- Covers the open bay in a robot's nose, to keep balls 330 mm across off the motors and leads. The motors need air.
- Datum: the robot's centreline, the frame's front face and the tops of two level nose rails.
- The rails are 25 mm wide, centred 251.5 mm either side, and run 194 mm forward.
- Behind stands a 3 mm panel on the frame's front face. It has 5.5 mm holes 88 mm either side of the centreline, 1 and 15 mm above the rail tops.
- The motors' plugs lie below, so the front must open by hand in the pit.
- Keep within 300 mm of the centreline and 200 mm of the frame's front.
- Knocks from balls and other robots; every gram counts.
- One a year.

Clear polycarbonate, 3 mm thick, takes knocks without shattering and shows the leads beneath. It is routed from flat sheet, 550 x 181 mm, so it rests on both rails with a little over.

Seventeen 50 mm holes let air through, and no ball can enter. They remove a third of the sheet: 17 x 1963 mm² x 3 mm x 1.2 g/cm³ = 120 g of 358. The rows hold six, five and six at 92 mm pitch. The middle row is staggered, which keeps nearly 14 mm of sheet between holes.

No screws are used. Hook-and-loop pads, 3 mm thick, hold the front to the rails and part by hand. At the rear two 5.5 mm holes, 88 mm either side of the middle, take cable ties to the panel. The rear edge stops 2 mm short of that panel, and the front corners are rounded to 6 mm.

The part in FreeCAD (millimetres):

```python
"""Nose cover. x = 0 is the robot's centreline, and y runs rearward from the frame's front face.
z = 0 is the sheet's underside, which lies on the pads 3 mm above the rail tops."""

import FreeCAD as App
import Part
from FreeCAD import Vector

SIDES = {-1: "left", 1: "right"}
DOWN = Vector(0, 0, -1)
PANE_T = 3
COVER_HOLE = 50
COVER_HALF = 275
COVER_FRONT = -186
COVER_REAR = -5
COVER_PITCH, COVER_ROWS = 92, ((-62, 6), (-106, 5), (-150, 6))
TIE_HOLE = 5.5
COVER_TIE_X = 88
COVER_TIE_Y = -15


def top(z, points):
    return [Vector(x, y, z) for x, y in points]


def drill(shape, d, depth, places):
    return shape.cut([Part.makeCylinder(d / 2, depth, place, DOWN) for place in places])


p = Part.makeBox(2 * COVER_HALF, COVER_REAR - COVER_FRONT, PANE_T, Vector(-COVER_HALF, COVER_FRONT, 0))
front_corners = [
    e for e in p.Edges
    if abs(e.CenterOfMass.y - COVER_FRONT) < 1e-3 and abs(e.CenterOfMass.z - PANE_T / 2) < 1e-3
]
p = p.makeFillet(6, front_corners)
p = drill(p, COVER_HOLE, PANE_T, top(PANE_T, [((k - (n - 1) / 2) * COVER_PITCH, y) for y, n in COVER_ROWS for k in range(n)]))
p = drill(p, TIE_HOLE, PANE_T, top(PANE_T, [(s * COVER_TIE_X, COVER_TIE_Y) for s in SIDES]))

result = p
Part.show(result)
```
